Two of these flank the 18.8 mm thick gearbox of a small table-top car. Positions are from the drive shaft's centre, rearward then up, in mm.

- Shaft: 5.4 diameter.
- Gearbox: 4 mm pip at 11, 0; M3 screws at 20.5, ±8.75.
- Motor: strap hooks 0.7 proud at 29 to 31, 0; solder tabs to reach at 46 to 50.5, ±5.
- Turning 2 mm rods: −36.5, 0 and 59, −8.
- Cross-piece tabs, 2.5 thick: flat, 6 long, at −26.3, 0; upright, 15 high, at 67.7, 4.5.
- Deck: 2.5 thick, underside at 21; slots 11.2 x 2.7 at 21 and 53; a 2.3 x 7 screw downward at 37.

A 2 mm cross rod swings at 19 radius about the front rod, 137 degrees up and down from straight ahead. The table lies 17 below the shaft. Hand load: 40 N upward at the rear rod. 40,000 a year, indoors.

Everything here is a flat outline with holes, so I laser cut it from 2.5 mm plywood, which is light and lets a screw cut its own thread.

The swinging rod shapes the front. At the end of its swing its centre is 12.9 mm off the nose's centreline, so a nose 10 mm high leaves 6.9 mm clear. The body deepens only beyond the rod's path, to 12 mm below the shaft and 21 above.

Rods run in 2.3 mm holes. The rear one bears 40/(2 × 2.5) = 8 MPa, which plywood takes for a moment. Slots are 2.7 mm wide for 2.5 mm tabs. A window 25 x 12 mm, from 27 to 52 mm, frees the strap hooks and opens the way to the solder tabs.

Two tabs 11 mm long rise 2.5 mm into the deck. Between them is a notch 1.6 mm wide and 5.5 deep. The deck screw enters it by 4.5 mm and bites both edges.

The model, in CadQuery:

```python
"""Side plate."""

import cadquery as cq

PLY = 2.5
SLOT = PLY + 0.2  # width of a slot
TAB_PLAY = 0.2  # a slot is so much longer than its tab
RUNNING_HOLE = 2.3  # for the 2 mm rods
NOSE_TIP, NOSE_ROOT, NOSE_H, NOSE_R = -40, -15.5, 10, 2
TOP, BOTTOM, TAIL = 21, -12, 71
BONNET = [(-9, 12.3), (9, TOP)]  # ends of the arc from the nose's slope up to the deck
CHIN = (-7, BOTTOM)  # where the slope under the nose ends
TAIL_R = 2  # lower rear corner
PIVOT_Y = -36.5
REAR_Y, REAR_Z = 59, -8
WINDOW_REAR, WINDOW_H = 52, 12
WINDOW_FRONT = 27
SHAFT_HOLE, PIP_HOLE, BOLT_HOLE = 8, 4.5, 3.4
NOTCH_W, NOTCH_DEPTH = 1.6, 5.5  # takes the deck screw; its end is round
FRONT_CROSS_Y = -26.3
FRONT_TAB = 6
REAR_CROSS_Y = 67.7
REAR_TAB = 15
REAR_CROSS_Z = (TOP + BOTTOM) / 2
DECK_Y = 37
DECK_TAB, DECK_TAB_PITCH = 11, 32
MOUNT_Y = 20.5
MOUNT_PITCH = 17.5
PIP_Y = 11

plate = (
    cq.Workplane("XY")
    .moveTo(*BONNET[-1])
    .lineTo(TAIL, TOP)
    .lineTo(TAIL, BOTTOM)
    .lineTo(*CHIN)
    .lineTo(NOSE_ROOT, -NOSE_H / 2)
    .lineTo(NOSE_TIP, -NOSE_H / 2)
    .lineTo(NOSE_TIP, NOSE_H / 2)
    .lineTo(NOSE_ROOT, NOSE_H / 2)
    .lineTo(*BONNET[0])
    .tangentArcPoint(BONNET[-1], relative=False)
    .close()
    .extrude(PLY)
)
plate = plate.edges("|Z and <X").fillet(NOSE_R)
plate = plate.edges("|Z and >X and <Y").fillet(TAIL_R)

plate = (
    plate.pushPoints([(DECK_Y - DECK_TAB_PITCH / 2, TOP), (DECK_Y + DECK_TAB_PITCH / 2, TOP)])
    .rect(DECK_TAB, 2 * PLY)
    .extrude(PLY)
    .pushPoints([(DECK_Y, TOP)])
    .slot2D(2 * NOTCH_DEPTH, NOTCH_W, 90)
    .cutBlind(PLY)
    .pushPoints([((WINDOW_FRONT + WINDOW_REAR) / 2, 0)])  # room for the motor's strap and tabs
    .rect(WINDOW_REAR - WINDOW_FRONT, WINDOW_H)
    .cutBlind(PLY)
    .pushPoints([(FRONT_CROSS_Y, 0)])
    .rect(FRONT_TAB + TAB_PLAY, SLOT)
    .cutBlind(PLY)
    .pushPoints([(REAR_CROSS_Y, REAR_CROSS_Z)])
    .rect(SLOT, REAR_TAB + TAB_PLAY)
    .cutBlind(PLY)
)

plate = (
    plate.pushPoints([(0, 0)])
    .circle(SHAFT_HOLE / 2)
    .cutBlind(PLY)
    .pushPoints([(PIP_Y, 0)])
    .circle(PIP_HOLE / 2)
    .cutBlind(PLY)
    .pushPoints([(MOUNT_Y, MOUNT_PITCH / 2), (MOUNT_Y, -MOUNT_PITCH / 2)])
    .circle(BOLT_HOLE / 2)
    .cutBlind(PLY)
    .pushPoints([(PIVOT_Y, 0), (REAR_Y, REAR_Z)])
    .circle(RUNNING_HOLE / 2)
    .cutBlind(PLY)
)

result = plate
```
